A belt pulley in a pool robot is driven by a cross pin, 3 mm thick and 24 mm long, which could work its way out sideways. Design the piece that keeps it in and also guides the edge of the belt next to it. From the pulley's outer face, a hub that fits within 24 mm diameter stands out 7 mm, with the pin's axis 4 mm from the face and its ends level with the hub. The hub's outer edge is rounded to a radius of 0.9 mm. The 8 mm shaft continues through the middle.

A fixed bushing has its flange 10 mm from the pulley's face. The belt's back runs at a radius of 16.5 mm. It should go on and come off by hand once the bushing is away. The assembly turns at 62 rpm both ways, under water; volume is 20,000 a year.

A cap over the hub does both jobs. Its bore is 24.2 mm, and slightly wider toward the mouth, so the pin can move only about 0.3 mm even when it pushes the loose cap aside, and the cap still slips on by hand. The recess is 7.2 mm deep for the 7 mm hub.

The cap is 9.5 mm long in all and ends 0.5 mm from the bushing's flange. That flange keeps it on, so it needs no clip or screw of its own. An 8.4 mm hole lets the shaft through.

At the open end a flange of 36 mm diameter stands 1.5 mm above the belt's back, and its edge is bevelled on the belt's side. I mould it in acetal, which slides well if belt or bushing touches it, and which takes up little water. The pool's chlorine slowly attacks its surface, so look the cap over for cracks whenever the bushing is off. The side wall is about 2 mm and the end 2.3 mm, with rounded inside corners.

The model, in CadQuery:

```python
"""Pin cover."""

import cadquery as cq

SMALL_COVE = 1.1
DRIVE_HUB_D = 24
BELT_FLANGE_D = 36


def profile(points):
    """A half section (radius, height) to revolve about Z; a third number rounds that corner."""
    corners = [p[:2] for p in points]
    face = cq.Sketch().polygon(corners + corners[:1])
    for r, z, rounding in (p for p in points if p[2:]):
        corner = cq.selectors.NearestToPointSelector((r, z, 0))
        face = face.reset().vertices(corner).fillet(rounding)
    return face.reset()


def turned(points):
    return cq.Workplane("XZ").placeSketch(profile(points)).revolve(360, (0, 0, 0), (0, 1, 0))


def make_pin_cover():
    """Slips over the pulley's hub and the drive pin; the shaft's bushing keeps it on."""
    rim, bore = BELT_FLANGE_D / 2, DRIVE_HUB_D / 2 + 0.1
    return turned([
        (bore + 0.4, 0),
        (rim - 2, 0),
        (rim, 0.6),
        (rim, 1.6),
        (bore + 2, 1.6, SMALL_COVE),
        (bore + 1.8, 9.5, SMALL_COVE + 2),
        (4.2, 9.5),
        (4.2, 7.2),
        (bore, 7.2, SMALL_COVE),
        (bore + 0.07, 0.5),
    ])


result = make_pin_cover()
```
